A drone's arms and landing gear are locked by hand with an over-centre latch, and we need 8,000 of its levers a year, for gloved hands, rain and grit. Measured from the lever's pivot, x toward the grip and y away from the seat, the lever turns 60° between two lugs 39 mm apart on a 6 mm shoulder screw from each side; it pulls a link, 44.1 mm between its 10 mm pins when shut, whose far pin then lies in a fixed keeper at x 32, y 0. The pull is 950 N shut and 1300 N at dead centre, the shut lever rests on a stop at x 4, y -17.4 on the arms and on the keeper's top at x 32, y -9 on the gear, the open one rests its tail on a stop at x -9, y -17.4, and a catch 23 mm wide swings inside the grip on a 3 mm pin at x 54, y 5.

What matters most is where the link's near pin goes. I put it at x -12, y 3.3. The link's line then passes 2.4 mm beyond the pivot when shut, while friction at the pins (0.15 x (5 + 3) mm) accounts for about 1.2 mm, so the pull holds the lever shut. Going over centre stretches the link by only 0.3 mm.

The link has to swing through the middle, so there is no through axle: each shoulder screw threads into its own side wall, which is about 8 mm thick there. Elsewhere the lever is an open shell, about 3 mm thick (6 mm beside the catch's pin), 38 mm wide and some 120 mm long, with room for link and catch.

That shape is die-cast in A380, parted along the lower edge, and the pin holes are drilled or reamed in line. A 3 mm cross pin lifts the link out of the keeper as the lever opens. Three ribs on the grip help a wet glove.

The part in CadQuery (millimetres):

```python
"""Lever."""

import math
import cadquery as cq

lever_bite = 45  # where the link's head lands behind the keeper's hooks
lever_half = 19
lug_outside = 24.7
lever_pivot_d = 6
lever_pivot_shoulder = 8
wave_gap = 0.7  # under each shoulder screw's head a wave washer keeps the lever where it is left
tail_pin = (-12, 3.3)  # the link lies 2.4 past the pivot when shut, outside the pins' friction circle
head_pin = (32, 0)
latch_pin_d = 10
tail_radius = 8.66
stop_pad = -17.4
catch_pin = (54, 5)
lifter_station = 11  # along the link: a pin of the lever picks it out of the keeper
spring_at = 72
spring_low = 0.5
spring_fitted = 10
spring_d = 7.8
spring_wire = 0.8
keeper_top = -9
lever_pin_d = 3
grip_ribs = (82, 88, 94)
lever_panel, lever_panel_depth = (2, 30, -14, 14), 0.7
stud_collar_d = 7.6
Z = cq.Vector(0, 0, 1)


def along_y(y):
    return cq.Plane((0, y, 0), (1, 0, 0), (0, 1, 0))  # its sketch y is -z


def oblong(x0, x1, y0, y1):
    return [(x0, y0), (x1, y0), (x1, y1), (x0, y1)]


def symmetric(half):
    """An outline from its half on the +y side."""
    return [*((x, -y) for x, y in half), *reversed(half)]


def shrunk(outline, inset):
    """The outline, anticlockwise, with each side moved in."""
    points = [cq.Vector(*p) for p in outline]
    inward = [Z.cross(b - a).normalized() for a, b in zip(points, points[1:] + points[:1])]
    corners = [p + (inward[i - 1] + inward[i]) * (inset / (1 + inward[i - 1].dot(inward[i]))) for i, p in enumerate(points)]
    return [(p.x, p.y) for p in corners]


def prism(plane, outline, height, draft):
    """An outline extruded from a plane; its sides lean in by the draft."""
    lean = height * math.tan(math.radians(draft))
    return (
        cq.Workplane(plane)
        .polyline(outline).close()
        .workplane(offset=height)
        .polyline(shrunk(outline, lean)).close()
        .loft(ruled=True)
    )


# the link's angle in the lever, when that is open to the bite
bite = math.radians(lever_bite)
tail_open = (
    tail_pin[0] * math.cos(bite) - tail_pin[1] * math.sin(bite),
    tail_pin[0] * math.sin(bite) + tail_pin[1] * math.cos(bite),
)
link_angle = math.atan2(head_pin[1] - tail_open[1], head_pin[0] - tail_open[0]) - bite
lifter_side = -(stud_collar_d + lever_pin_d) / 2
lifter_pin = (
    tail_pin[0] + lifter_station * math.cos(link_angle) - lifter_side * math.sin(link_angle),
    tail_pin[1] + lifter_station * math.sin(link_angle) + lifter_side * math.cos(link_angle),
)
lever_roof = 15
lever_back = [(tail_pin[0] - tail_radius, tail_pin[1]), (-19.8, 12.5), (-12, 17.6), (0, 18), (56, 18), (70, 13.5), (84, 13.5), (100, 19)]
lever_edge = [(101, 15), (84, 7), (71, 5), (61, -1), (50, -6), (36, -6), (34, keeper_top), (30, keeper_top), (28, -6), (10, -6), (6, stop_pad), (2, stop_pad), (-0.5, -11), (-9, -11), (-13, -5)]
lever_inside = [(-19, -20), (-18.4, tail_pin[1]), (-17.2, 10.8), (-11, 14.7), (0, lever_roof), (55.6, lever_roof), (69.6, 10.5), (84.4, 10.5), (110, 19.5), (110, -20)]
pivot_seat = lug_outside + wave_gap - lever_pivot_shoulder

# the room inside the lever
head_backing = (
    cq.Workplane("XY")
    .polyline([(head_pin[0] - 2.5, 5), (head_pin[0] + 2.5, 5), (head_pin[0] + 4, 16), (head_pin[0] - 4, 16)])
    .close()
    .extrude(5, both=True)
    .intersect(prism(cq.Plane.named("XZ", (0, 16, 0)), oblong(20, 50, -2, 2), 12, 3))
)  # backs the link's head
spring_peg_d = spring_d - 2 * spring_wire - 0.3
spring_peg = cq.Solid.makeCone(
    spring_peg_d / 2,
    spring_peg_d / 2 - 3.2 * math.tan(math.radians(5)),
    3.2,
    cq.Vector(spring_at, spring_low + spring_fitted + 1, 0),
    cq.Vector(0, -1, 0),
)
lever_room = (
    cq.Workplane("XY")
    .polyline(lever_inside)
    .close()
    .extrude(30, both=True)
    .intersect(prism(along_y(-20), symmetric([(-25, 11), (10, 11), (14, 16.4), (41.5, 16.4), (46, 13), (59, 13), (72, 11.8), (81, 11.8), (112, 19.3)]), 45, 1.5))
    .cut(head_backing)
    .cut(cq.Workplane(obj=spring_peg))
)

# the casting
side = (
    cq.Sketch()
    .polygon([*lever_back, *lever_edge, tail_pin, lever_back[0]])
    .vertices(cq.selectors.BoxSelector((-50, 10, -1), (90, 50, 1)))
    .fillet(8)
)
lever = (
    cq.Workplane("XY")
    .placeSketch(side)
    .extrude(30, both=True)
    .union(cq.Workplane("XY").moveTo(*tail_pin).circle(tail_radius).extrude(30, both=True))
    .intersect(prism(along_y(-18), symmetric([(-25, lever_half), (59, lever_half), (73, 14.2), (80, 14.2), (110, 22)]), 40, 1))
    .cut(lever_room)
)

x0, x1, y0, y1 = lever_panel
panel_lean = lever_panel_depth * math.tan(math.radians(30))
panel_rim = cq.Sketch().rect(x1 - x0, y1 - y0).vertices().fillet(3)
panel_floor = (
    cq.Sketch()
    .rect(x1 - x0 - 2 * panel_lean, y1 - y0 - 2 * panel_lean)
    .vertices()
    .fillet(3 - panel_lean)
)
lever = lever.cut(
    cq.Workplane("XZ", origin=((x0 + x1) / 2, lever_back[3][1], (y0 + y1) / 2))
    .placeSketch(panel_rim, panel_floor.moved(cq.Location(cq.Vector(0, 0, lever_panel_depth))))
    .loft(ruled=True)
)

for x in grip_ribs:
    lever = lever.union(prism(along_y(12 + max(x - lever_back[-2][0], 0) * 0.34), oblong(x - 1.2, x + 1.2, -9, 9), 2.4, 10))

# the pivots' threads and seats
for end in (1, -1):
    outside = cq.Plane.named("XY", (0, 0, end * lever_half))
    lever = lever.cut(cq.Workplane(outside).circle(5 / 2).extrude(-end * 9))
    lever = lever.cut(cq.Workplane(outside).circle(lever_pivot_d / 2).extrude(-end * (lever_half - pivot_seat)))

# the pins' holes
lever = lever.cut(
    cq.Workplane("XY", origin=(0, 0, -lever_half))
    .pushPoints([tail_pin])
    .circle(latch_pin_d / 2)
    .extrude(2 * lever_half)
).cut(
    cq.Workplane("XY", origin=(0, 0, -lever_half))
    .pushPoints([catch_pin, lifter_pin])
    .circle(lever_pin_d / 2)
    .extrude(2 * lever_half)
)

result = lever
```
